Cables rise through the middle of a robot's turning joint, which is full of oil. This piece keeps the two apart. It stands still while the column turns round it at up to 14 rpm.

Heights are from the floor of the recess that it stands in.

- Recess: Ø112 and 6 mm high, shut from above by the fixed part of the reducer. Below it is an opening of at least Ø92.
- Reducer: a fixed bore of Ø102 from 6 to 80 mm, where oil must not pass down.
- Above that, a turning sleeve with a Ø104 bore.
- A radial shaft seal for a Ø100 shaft, from 272 to 282 mm, turning with the column.
- The floor of the column's cable room lies at 298 mm.
- Seven leads in a bundle of about Ø60 twist ±185° inside.
- 300 a year.

The shaft seal fixes the outside at 100 mm, and the cables want as much room as possible. A tube turned from C45 with a 6 mm wall leaves an 88 mm bore, with a 1 mm chamfer at both ends to spare the leads. As turned, the steel is not yet a fit track for the seal: at about 200 HB it is too soft, even for 14 rpm, and the fine spiral that turning leaves can carry oil past the lip. From 265 to 290 mm the outside must be induction-hardened to at least 45 HRC and then plunge-ground to Ra 0.2 to 0.8 µm, still at 100 mm.

At the foot a collar of Ø111 × 5.8 mm sits in the recess with 0.2 mm of play in height, so the reducer holds the tube down without a screw.

Above the collar the outside grows to a land of 101.96 mm, up to 20 mm high. It fills the reducer's bore and so centres the tube, and its groove, 14 mm up, carries an O-ring of 2.5 mm cord that stops the oil. Its grip must also keep the tube from turning with the shaft seal, which is to be tested. Higher up, the 100 mm outside leaves 2 mm to the turning sleeve. The tube is 306 mm long and ends 8 mm above the cable room's floor.

The model, in CadQuery:

```python
"""A1 cable tube."""

import cadquery as cq

LEAD_IN = 1
PLAY = 0.04  # a pilot or pin is so much under its size
THIN_CORD = 2.5
SQUEEZED = 0.8
TUBE_SEAL = 14
hollow = 102
tube_d, tube_bore, tube_length = 100, 88, 306
COLLAR = 6
COLLAR_PLAY = 0.2
TUBE_LAND = 22


def ring_bore(sealed, cord):
    """The bore of an O-ring, and the root of its groove, on a round that seals in this diameter."""
    return round(sealed - 2 * SQUEEZED * cord)


def groove(sealed, cord, middle, outside):
    """Corners of that groove, rising along Z."""
    root, half = ring_bore(sealed, cord) / 2, round(0.68 * cord, 1)
    return [(outside, middle - half), (root, middle - half), (root, middle + half), (outside, middle + half)]


def chamfered(radius, low, high, size=LEAD_IN):
    """Corners of a round from low to high with both edges broken; a negative size breaks those of a bore."""
    step = abs(size) * (1 if high > low else -1)
    return [(radius - size, low), (radius, low + step), (radius, high - step), (radius - size, high)]


COLLAR_HIGH, COLLAR_WIDE = COLLAR - COLLAR_PLAY, COLLAR - 0.5

outside, land = tube_d / 2, (hollow - PLAY) / 2
tube = (
    cq.Workplane("XZ")
    .polyline([
        *chamfered(outside + COLLAR_WIDE, 0, COLLAR_HIGH, 0.5),
        (land, COLLAR_HIGH),
        *groove(hollow, THIN_CORD, TUBE_SEAL, land),
        (land, TUBE_LAND - 2),
        (outside, TUBE_LAND),
        (outside, tube_length - 3),
        (outside - 1, tube_length),
        *chamfered(tube_bore / 2, tube_length, 0, -LEAD_IN),
    ])
    .close()
    .revolve(360, (0, 0, 0), (0, 1, 0))
)

result = tube
```
